Nine of these make up most of a sun lounger's backrest: 13,500 a year. Each lies across two rails 25 mm wide, whose centres are 539 mm apart and outer faces 564 mm apart. The frame beside them leaves 3 mm on each side. The slats repeat every 72 mm, and water must run off between them.

Rail tops are 16 mm below the frame's top, and the lying surface should be level with it. A batten 12 mm thick crosses behind the slats at mid-length and ties them together. The rails are 32 mm high. With the backrest flat, a sitter puts 275 N on one slat at mid-span. Skin touches the face, so no fixing may come through it. Sun and rain all season.

Nothing here needs more than a straight piece of planed strip. In bare teak, 48 × 16 mm and 564 mm long, it ends flush with the rails, sits level with the frame and leaves 24 mm gaps for water. The load gives 275 × 539 / 4 = 37 Nm at the middle, or 19 MPa with the screw hole taken off.

It is glued to the rails and screwed from behind, so the face stays whole. Three 2.8 mm pilot holes, one over each rail and one at the batten, are 12 mm deep. Screws of 45 mm through the rails and 25 mm through the batten each enter 13 mm and stop 3 mm under the face.

The long edges are rounded 2 mm for the skin. Sawing to length and one drilling jig finish the piece.

The model, in CadQuery:

```python
"""Back slat."""

import cadquery as cq

EDGE = 2  # radius on the long edges of planed strip
WIDTH = 620
RAIL_T = 25
INSIDE = WIDTH - 2 * RAIL_T
SLAT_W, SLAT_T = 48, 16
SIDE_GAP = 3  # holds a washer and the side play
BACK_W = INSIDE - 2 * SIDE_GAP
BACK_RAIL_Y = (BACK_W - RAIL_T) / 2
PILOT_D = 2.8
SLAT_PILOT = 12

slat = (
    cq.Workplane("XY")
    .box(SLAT_W, BACK_W, SLAT_T, centered=(True, True, False))
    .edges("|Y")
    .fillet(EDGE)
    .faces("<Z")
    .workplane(origin=(0, 0, 0))
    .pushPoints([(0, -BACK_RAIL_Y), (0, 0), (0, BACK_RAIL_Y)])
    .hole(PILOT_D, SLAT_PILOT)
)

result = slat
```
